- Covers one of two opposite windows in a pump's motor stool, so that fingertips can't reach the shaft coupling. It comes off from the side with hand tools.
- Heights are from the tank flange's seat; widths are from the pump's axis.
- Stool: flat face 21 mm from the axis, with a window 42 mm wide. One M4 thread lies 26.5 mm to each side of the axis, 38.5 mm up.
- Coupling: turns at 3,420 rpm and sweeps 42.2 mm diameter, from 25 to 67 mm up.
- Below the window: a round collar of 30 mm radius, top at 11.5 mm.
- Above it: the motor flange, underside at about 69 mm. From 24 mm sideways outward, bolt pads come down to 66 mm, and the heads of the motor bolts to 64.8 mm.
- No slot may reach 4 mm.
- Load: fingertip pressure only. Coolant splashes it.
- 16,000 a year.

The guard has to close a window round a turning coupling and leave slots under 4 mm. At 16,000 a year it is stamped from 0.8 mm 304 sheet, which stands coolant without paint.

- **Arch:** its outer radius is 30 mm, so the inside runs about 8 mm clear of the coupling. A band rises 0.6 mm round the arch. The flat panel in it is 2 mm deep and still clears the coupling by 6.7 mm.
- **Feet:** the sheet is 64 mm wide and lies flat on the stool at both sides. Two 4.5 mm holes, 53 mm apart, take M4 screws.
- **Height:** the 52 mm sheet starts 12.5 mm up, 1 mm above the collar. Its feet end at 64.5 mm, under the bolt pads, and pass 0.3 mm under the bolt heads as the guard comes off.
- **Lip:** at 64.5 mm the arch would leave a slot of over 4 mm below the motor flange. A lip 2.5 mm high closes that to about 2 mm. It is 46 mm wide at its base, so it fits between the pads.

The model, in FreeCAD:

```python
"""Coupling guard. y runs up the pump's axis from the screws, 38.5 mm above the tank flange's seat; z runs outward from the axis."""

import FreeCAD as App
import Part
from FreeCAD import Vector
from math import cos, hypot, pi, radians, sin, sqrt, tan

STOOL_W = 42
GUARD_R = 30
GUARD_T = 0.8
GUARD_L = 64
GUARD_H = 52
GUARD_SCREWS = 53
GUARD_HOLE = 4.5
BAND_H, BAND_RISE, PANEL_W, PANEL_DEPTH = 26, 0.6, 20, 2
GUARD_LIP_W, GUARD_LIP_H = 46, 2.5  # between the motor bolts the guard rises, and keeps fingertips from the coupling


def rounded_rectangle(length, width, radius, z=0):
    """Wire of a rectangle with rounded corners, centred on the z axis."""
    arcs = []
    for i, (sx, sy) in enumerate(((1, 1), (-1, 1), (-1, -1), (1, -1))):
        centre = Vector(sx * (length / 2 - radius), sy * (width / 2 - radius), z)
        angles = [(i + k / 2) * pi / 2 for k in range(3)]
        arcs.append([centre + Vector(radius * cos(a), radius * sin(a), 0) for a in angles])
    edges = []
    for i, arc in enumerate(arcs):
        edges.append(Part.Arc(*arc).toShape())
        edges.append(Part.LineSegment(arc[2], arcs[(i + 1) % 4][0]).toShape())
    return Part.Wire(edges)


def guard_section(y, radius, length, shoulder, fillet):
    """Wire across the guard at y: an arc that runs into a flat shoulder on each side."""
    # centre of the right fillet
    cz = shoulder + fillet
    cx = sqrt((radius + fillet) ** 2 - cz ** 2)
    # end of the fillet on the arc
    tx = cx * radius / (radius + fillet)
    tz = cz * radius / (radius + fillet)
    # middle of the fillet
    dx = -cx / (radius + fillet)
    dz = -cz / (radius + fillet) - 1
    mx = cx + fillet * dx / hypot(dx, dz)
    mz = cz + fillet * dz / hypot(dx, dz)

    def p(x, z):
        return Vector(x, y, z)

    x = length / 2
    return Part.Wire([
        Part.LineSegment(p(-x, 10), p(x, 10)).toShape(),
        Part.LineSegment(p(x, 10), p(x, shoulder)).toShape(),
        Part.LineSegment(p(x, shoulder), p(cx, shoulder)).toShape(),
        Part.Arc(p(cx, shoulder), p(mx, mz), p(tx, tz)).toShape(),
        Part.Arc(p(tx, tz), p(0, radius), p(-tx, tz)).toShape(),
        Part.Arc(p(-tx, tz), p(-mx, mz), p(-cx, shoulder)).toShape(),
        Part.LineSegment(p(-cx, shoulder), p(-x, shoulder)).toShape(),
        Part.LineSegment(p(-x, shoulder), p(-x, 10)).toShape(),
    ])


def guard_form(skin, length, height):
    """All that lies behind the guard's inner (skin = 0) or outer (skin = GUARD_T) face; y runs along the pump's axis."""
    stations = ((-height / 2, 0), (-BAND_H / 2 - 1.5, 0), (-BAND_H / 2, BAND_RISE), (BAND_H / 2, BAND_RISE), (BAND_H / 2 + 1.5, 0), (height / 2, 0))
    sections = [
        guard_section(y, GUARD_R - GUARD_T + skin + rise, length, STOOL_W / 2 + skin, 2.4 - skin)
        for y, rise in stations
    ]
    form = Part.makeLoft(sections, True, True)

    # flat panel in the band
    slope = (GUARD_T - skin) * tan(radians(22.5))
    z = GUARD_R - GUARD_T + skin + BAND_RISE - PANEL_DEPTH
    width = PANEL_W + 2 * slope
    depth = PANEL_DEPTH + 1  # the sides lean out at 45 degrees
    panel = Part.makeLoft([
        rounded_rectangle(width, width, 3 + slope, z),
        rounded_rectangle(width + 2 * depth, width + 2 * depth, 3 + slope + depth, z + depth),
    ], True, True)
    return form.cut(panel)


guard = Part.Face(rounded_rectangle(GUARD_L, GUARD_H, 5)).extrude(Vector(0, 0, 2 * GUARD_R))
lip = Part.Face(Part.makePolygon([
    Vector(-GUARD_LIP_W / 2, GUARD_H / 2, 0),
    Vector(GUARD_LIP_W / 2, GUARD_H / 2, 0),
    Vector(GUARD_LIP_W / 2 - GUARD_LIP_H, GUARD_H / 2 + GUARD_LIP_H, 0),
    Vector(-GUARD_LIP_W / 2 + GUARD_LIP_H, GUARD_H / 2 + GUARD_LIP_H, 0),
    Vector(-GUARD_LIP_W / 2, GUARD_H / 2, 0),
])).extrude(Vector(0, 0, 2 * GUARD_R))
guard = guard.fuse(lip).removeSplitter()
for x in (-GUARD_SCREWS / 2, GUARD_SCREWS / 2):
    guard = guard.cut(Part.makeCylinder(GUARD_HOLE / 2, 2 * GUARD_R, Vector(x, 0, 0)))

guard = guard.common(guard_form(GUARD_T, GUARD_L + 4, GUARD_H + 8))
guard = guard.cut(guard_form(0, GUARD_L + 4, GUARD_H + 8))

result = guard.removeSplitter()
Part.show(result)
```
